A drone's power distribution board lies just above a deck plate that is full of windows. We need a barrier between the two, so that nothing coming up through the deck can touch live solder.

- Board: 138 mm round, 22.2 V, up to 135 A. All positions are from its centre.
- Four M3 screws at (±48, ±28) pass deck and barrier. A nut on each clamps the barrier to the deck, and the board lies on these 2.4 mm nuts.
- Two battery leads, about 8 mm thick, rise to the board at (±9, 44).
- A plug enters from below at (0, -30), through a deck slot 26 x 10 mm with round ends.
- A cover of 141 mm inside diameter surrounds board and barrier.
- Solder tails stand about 1 mm below the board.
- 3,000 a year.

The barrier must insulate, resist flame beside a 135 A board and stay flat under four nuts. A 0.5 mm polycarbonate film of V0 grade does this, and a steel-rule die cuts outline and holes in one stroke.

The disc is 140 mm across: 1 mm beyond the board all round, and 0.5 mm inside the cover. With tails 1 mm long under a board that stands 2.4 mm up, about 1.4 mm of air remains above the film.

Four 3.2 mm holes pass the screws, whose nuts hold the film without glue. Each battery lead has its own 11 mm hole. That leaves a 7 mm bridge of film between plus and minus, which one common slot would lose. The plug's window is 20 x 10 mm with 2 mm corners, so that the film does not tear there.

CAD program (build123d, mm):

```python
"""Board insulator."""

from build123d import *

FREE = {2.5: 2.7, 3: 3.2, 4: 4.2}
LEAD_HOLE = (44, 36, 16)  # for the battery leads
LOOM_HOLE = (-30, 26, 10)  # for the command plug
INSULATOR_D, INSULATOR_T, INSULATOR_HOLE = 140, 0.5, 11  # film between the power board and the deck
BOARD_SCREWS = [(sx * 48, sy * 28) for sx in (1, -1) for sy in (1, -1)]
BATTERY_PITCH = 18
BATTERY_PADS = [(s * BATTERY_PITCH / 2, LEAD_HOLE[0]) for s in (-1, 1)]  # plus and minus


def outline(*corners, on=Plane.XY):
    """A polygon from corners (u, v) or (u, v, radius)."""
    points = [c[:2] for c in corners]
    if sum(a[0] * b[1] - a[1] * b[0] for a, b in zip(points, points[1:] + points[:1])) < 0:
        points.reverse()
    with BuildSketch() as sketch:
        Polygon(*points, align=None)
        for u, v, radius in (c for c in corners if len(c) == 3):
            fillet(sketch.vertices().sort_by_distance((u, v, 0))[0], radius)
    return on * sketch.sketch


def discs(d, *centres, on=Plane.XY):
    with BuildSketch() as sketch:
        with Locations(*(centres or [(0, 0)])):
            Circle(d / 2)
    return on * sketch.sketch


PLUG_WINDOW = [(sx * (LOOM_HOLE[1] / 2 - 3), LOOM_HOLE[0] + sy * LOOM_HOLE[2] / 2, 2) for sx, sy in ((-1, -1), (1, -1), (1, 1), (-1, 1))]

with BuildPart() as part:
    with BuildSketch():
        Circle(INSULATOR_D / 2)
        add(discs(FREE[3], *BOARD_SCREWS), mode=Mode.SUBTRACT)
        add(discs(INSULATOR_HOLE, *BATTERY_PADS), mode=Mode.SUBTRACT)
        add(outline(*PLUG_WINDOW), mode=Mode.SUBTRACT)
    extrude(amount=INSULATOR_T)

result = part.part
```
